- Joins the round column of a pillar drill to its base. Needed: 300 a year.
- Datum: the base's flat deck and the column's axis.
- Column: its lower end measures 172.09 mm from 4 to 217 mm up, where a 180 mm shoulder begins.
- Base: four M16 threads at ±92 mm both ways.
- Load: 12 kN upward, 450 mm in front of the axis, or 5.4 kN m.
- A ring that carries the table's rack lies on the top end and turns with the table. Its 8 mm pin, 97 mm from the axis, hangs 7 mm down and must be stopped 90 degrees to each side of the front.
- A coolant hose enters on the right through a 25 mm hole, 132 mm up; a cable gland M16 × 1.5 sits at the rear, 84 mm up.
- Room: 116 mm to the right, 117 to the left, 125 in front, 145 behind.
- Coolant and chips run over it.

The 5.4 kN m has to pass from a round tube into a flat deck. The bore is 172 mm, so the column is pressed in with 0.09 mm of interference over 213 mm. That length keeps the pressure from bending at 6 × 5.4 kN m / (172 × 213²) = 4.2 MPa; half the length would make it four times as high.

Tube, square flange and the raised seats for hose and gland come as one iron sand casting, moulded lying and parted through its axis. The tube's wall is 17 mm. The flange is 228 mm square, which fits between its neighbours, and is spot-faced to 30 mm under the screw heads.

A half-circle groove in the top end, 8.4 mm wide and 8 mm deep, takes the ring's pin and stops it at both ends. The rim grows from 206 to 210 mm there, so that 3.8 mm of iron stand outside the groove instead of 1.8.

CAD program (FreeCAD, mm):

```python
"""Column foot."""

import math

import FreeCAD as App
import Part
from FreeCAD import Vector

RIGHT = Vector(1, 0, 0)
BACK = Vector(0, 1, 0)
UP = Vector(0, 0, 1)
HERE = App.Placement()


def at(x, y, z, way=UP):
    """A place whose z axis points that way."""
    return App.Placement(Vector(x, y, z), App.Rotation(UP, way))


PORT = 16
CLEARANCE = {3: 3.4, 4: 4.5, 5: 5.5, 6: 6.6, 8: 9, 10: 11, 12: 13.5, 16: 17.5}
CAP_HEAD = {3: (5.5, 2.5), 4: (7, 3), 5: (8.5, 4), 6: (10, 5), 8: (13, 6), 10: (16, 8), 12: (18, 10), 16: (24, 14)}  # ISO 4762: head, key
DRAFT = 1
STOCK = 3
COLUMN_SEAT_D = 172
FOOT_D, FOOT_H, FOOT_SQUARE, FOOT_FLANGE, FOOT_BOLT = 206, 217, 228, 30, 92
FOOT_SUNK = 4
GLAND_FACE = 32
SWING_GROOVE = 8
HOSE_PORT_D, HOSE_PORT, FOOT_GLAND = 25, at(FOOT_D / 2, 0, 132, RIGHT), at(0, FOOT_D / 2 + 3, 84, BACK)
FOOT_SCREW_D = 16
FOOT_SCREWS = [at(x, y, FOOT_FLANGE) for x in (-FOOT_BOLT, FOOT_BOLT) for y in (-FOOT_BOLT, FOOT_BOLT)]
STOP_PIN = 8
SWING_STOP_R = 97


def outline(points, u, v):
    """A polygon as a face, drawn along the directions u and v; a third number rounds that corner."""
    corners = [u * p[0] + v * p[1] for p in points]
    rounds = []  # start, middle and end of each corner
    for i, p in enumerate(points):
        corner = corners[i]
        radius = p[2] if len(p) > 2 else 0
        if not radius:
            rounds.append((corner, None, corner))
            continue
        before = (corners[i - 1] - corner).normalize()
        after = (corners[(i + 1) % len(corners)] - corner).normalize()
        half = before.getAngle(after) / 2
        start = corner + before * (radius / math.tan(half))
        end = corner + after * (radius / math.tan(half))
        inward = (before + after).normalize()
        middle = corner + inward * (radius / math.sin(half) - radius)
        rounds.append((start, middle, end))
    edges = []
    for i, (start, middle, end) in enumerate(rounds):
        edges.append(Part.LineSegment(rounds[i - 1][2], start).toShape())
        if middle is not None:
            edges.append(Part.Arc(start, middle, end).toShape())
    return Part.Face(Part.Wire(edges))


def lean(height):
    return abs(height) * math.tan(math.radians(DRAFT))


def tapered(u0, u1, low, parting, high, r=0):
    """The corners of a section that draws both ways from the parting."""
    down, up = lean(parting - low), lean(high - parting)
    return [(u0 + down, low, r), (u1 - down, low, r), (u1, parting, 0), (u1 - up, high, r), (u0 + up, high, r), (u0, parting, 0)]


def spun(points, place=HERE):
    """Revolves a section of (radius, z) corners about the z axis of the place."""
    solid = outline(points, RIGHT, UP).revolve(Vector(0, 0, 0), UP, 360)
    return solid.transformed(place.toMatrix())


def disc(d, z0, z1, place=HERE):
    return Part.makeCylinder(d / 2, z1 - z0, Vector(0, 0, z0)).transformed(place.toMatrix())


def stop_groove(r):
    """The groove that lets a stop pin at radius r swing a quarter turn to each side."""
    w = (STOP_PIN + 0.4) / 2
    outer, inner = r + w, r - w
    return Part.Face(Part.Wire([
        Part.Arc(Vector(-outer, 0, 0), Vector(0, -outer, 0), Vector(outer, 0, 0)).toShape(),
        Part.Arc(Vector(outer, 0, 0), Vector(r, w, 0), Vector(inner, 0, 0)).toShape(),
        Part.Arc(Vector(inner, 0, 0), Vector(0, -inner, 0), Vector(-inner, 0, 0)).toShape(),
        Part.Arc(Vector(-inner, 0, 0), Vector(-r, w, 0), Vector(-outer, 0, 0)).toShape(),
    ]))


def foot_pattern():
    """Moulded lying, and parted through its axis."""
    r, half, top = FOOT_D / 2, FOOT_SQUARE / 2, FOOT_FLANGE + 3
    flange = outline(tapered(-half, half, -half, 0, half, 8), RIGHT, BACK).extrude(UP * (top + STOCK))
    side = outline([(y, z, more) for z, y, more in tapered(-STOCK - lean(half), top, -half, 0, half, 2)], BACK, UP)
    side.translate(RIGHT * (-half - STOCK))
    flange = flange.common(side.extrude(RIGHT * (FOOT_SQUARE + 2 * STOCK)))
    column = spun([(0, 20), (r + 8, 20), (r + 8, FOOT_FLANGE), (r, FOOT_FLANGE + 5, 8), (r, FOOT_H - 24, 3), (r + 2, FOOT_H - 21), (r + 2, FOOT_H), (0, FOOT_H)])
    hose_boss = spun([(0, -8), (24, -8), (24, -4), (17, 1, 4), (17, 8, 2), (0, 8.5)], HOSE_PORT)
    gland_boss = spun([(0, -9), (21, -9), (21, -6), (14, -2, 4), (13, STOCK), (0, STOCK)], FOOT_GLAND)
    return flange.fuse(column).fuse(hose_boss).fuse(gland_boss).removeSplitter()


part = foot_pattern()
part = part.cut(disc(COLUMN_SEAT_D, 0, FOOT_H))

groove = stop_groove(SWING_STOP_R)  # stops the table's swing, which spares the cable to its lift motor
groove.translate(UP * (FOOT_H - SWING_GROOVE))
part = part.cut(groove.extrude(UP * SWING_GROOVE))

part = part.cut(disc(HOSE_PORT_D, -30, 9, HOSE_PORT))
part = part.cut(disc(PORT, -30, 0, FOOT_GLAND))
part = part.cut(disc(GLAND_FACE, 0, STOCK, FOOT_GLAND))

for place in FOOT_SCREWS:
    part = part.cut(disc(CLEARANCE[FOOT_SCREW_D], -FOOT_FLANGE, 0, place))
    part = part.cut(disc(CAP_HEAD[FOOT_SCREW_D][0] + 1, 0, FOOT_SUNK, place))

result = part.removeSplitter()
Part.show(result)
```
